This deck sits on top of a quadcopter's electronics housing and carries the battery. Origin at the craft's centre, y aft.

Below: four posts with M3 threads at (±31.5, ±12), and the housing's rim, an octagon 67 x 65 mm. M3 screws lower down, on the diagonals at radius 38 and 45, must be turned from above with a 2 mm hexagon driver while the deck is on.

Above: a 420 g pack, 104 mm along x and 35 mm wide, held by a 20 mm webbing strap that passes under the deck. It lies on a 3 mm rubber pad, glued to the deck and cut clear of the four post screws, which keeps it off their 1.65 mm high heads.

At (0, 42) sits the main power socket, with a body 22 x 10.6 mm and two M2.5 screws 30 mm apart along x. Its flange bears on the deck's underside. Students pull the plug upward with up to 40 N.

The boards underneath give off heat. Quantity: 300 a year, without tooling.

The strap and the plug both pull on the deck, and it must let tools through. It is drilled and routed from 2 mm glass-epoxy sheet (FR4), with the warp running fore and aft, the way the socket's tab bends. I estimate 72 MPa there at 40 N, against 415, still to be tested.

The strap slots are 23 x 3.5 mm. Their inner edges lie at y = ±17.5, flush with the pack's sides.

At radius 38 there are 5 mm holes for the driver. At radius 45 the edge is close, so 5 mm wide notches open outward do the same job.

The socket's opening is 22.4 x 11 mm. Because its flange is underneath, the pull presses it against the deck and spares the two screws.

A window of 42 x 19 mm under the pack saves weight. A slot of 34 x 5 mm near the front lets warm air out.

The model, in CadQuery:

```python
"""Battery deck."""

import math
import cadquery as cq

SHEET = 2  # thickness of the deck
HOLE_M25 = 2.7
HOLE_M3 = 3.2
ROTORS = [(225, 1, 60), (135, -1, 38), (45, 1, 8), (315, -1, 16)]
HANGER_R = 38
ROOT_SCREW_R = 45
DRIVER_HOLE = 5  # passes the shank of a 2 mm hexagon driver
DECK_POST = (31.5, 12)
HOUSE_X = 33.5
HOUSE_Y = 32.5
DECK_WINDOW = (42, 19)  # lightens the deck under the pack
STRAP_W = 20
SLOT_W = 3.5
MAIN_Y = 42
MAIN_BODY = (22, 10.6)
MAIN_SCREWS = 30
PACK_W = 35
DIAGONALS = [rotor[0] for rotor in ROTORS]


def polar(r, angle, across=0):
    """The point r along the ray at that angle, and across to its left."""
    c, s = math.cos(math.radians(angle)), math.sin(math.radians(angle))
    return (r * c - across * s, r * s + across * c)


def four(x, y, centre_y=0):
    return [(i * x, centre_y + j * y) for j in (-1, 1) for i in (-1, 1)]


def rounded(corners):
    """An outline through corners (x, y, radius)."""
    points = [corner[:2] for corner in corners]
    outline = cq.Sketch().polygon(points + points[:1])
    for x, y, radius in corners:
        if radius:
            nearest = cq.selectors.NearestToPointSelector((x, y, 0))
            outline = outline.vertices(nearest).fillet(radius).reset()
    return outline


def rounded_rect(width, height, radius):
    return cq.Sketch().rect(width, height).vertices().fillet(radius).reset()


def about_y(half):
    return half + [(-x, y, r) for x, y, r in reversed(half) if x]


def on_diagonals(r):
    return [polar(r, angle) for angle in DIAGONALS]


MAIN_HOLES = [(s * MAIN_SCREWS / 2, MAIN_Y) for s in (-1, 1)]

notch = [(*polar(ROOT_SCREW_R + along, 45, across), r) for along, across, r in ((5, -2.5, 1.5), (-3, -2.5, 2.4), (-3, 2.5, 2.4), (5, 2.5, 1.5))]  # a driver reaches the root screws
lobes = [(36.5, 10, 5), (35.5, 21, 6), (41, 29, 3.5), *notch, (24, 44, 3.5)]
front = [(13, -HOUSE_Y - 1, 10), *[(x, -y, r) for x, y, r in reversed(lobes)]]
tab = [(MAIN_SCREWS / 2 + 1, MAIN_Y + 9, 5)]  # carries the main socket

deck = (
    cq.Workplane("XY")
    .placeSketch(rounded(about_y(front + [(HOUSE_X - 2, 0, 8)] + lobes + tab)))
    .extrude(SHEET)
)
cutouts = (
    cq.Workplane("XY")
    .pushPoints([(0, s * (PACK_W + SLOT_W) / 2) for s in (-1, 1)])  # for 20 mm webbing
    .placeSketch(rounded_rect(STRAP_W + 3, SLOT_W, 1.2))
    .extrude(SHEET)
)
window = cq.Workplane("XY").placeSketch(rounded_rect(*DECK_WINDOW, 7)).extrude(SHEET)
socket = (
    cq.Workplane("XY", origin=(0, MAIN_Y, 0))
    .placeSketch(rounded_rect(MAIN_BODY[0] + 0.4, MAIN_BODY[1] + 0.4, 1.2))
    .extrude(SHEET)
)
vent = cq.Workplane("XY", origin=(0, -27, 0)).slot2D(34, 5).extrude(SHEET)  # vent over the stack
deck = deck.cut(cutouts).cut(window).cut(socket).cut(vent)

holes = [
    (on_diagonals(HANGER_R), DRIVER_HOLE),  # a driver reaches the hanger screws
    (MAIN_HOLES, HOLE_M25),
    (four(*DECK_POST), HOLE_M3),
]
for points, diameter in holes:
    deck = deck.cut(cq.Workplane("XY").pushPoints(points).circle(diameter / 2).extrude(SHEET))

result = deck
```
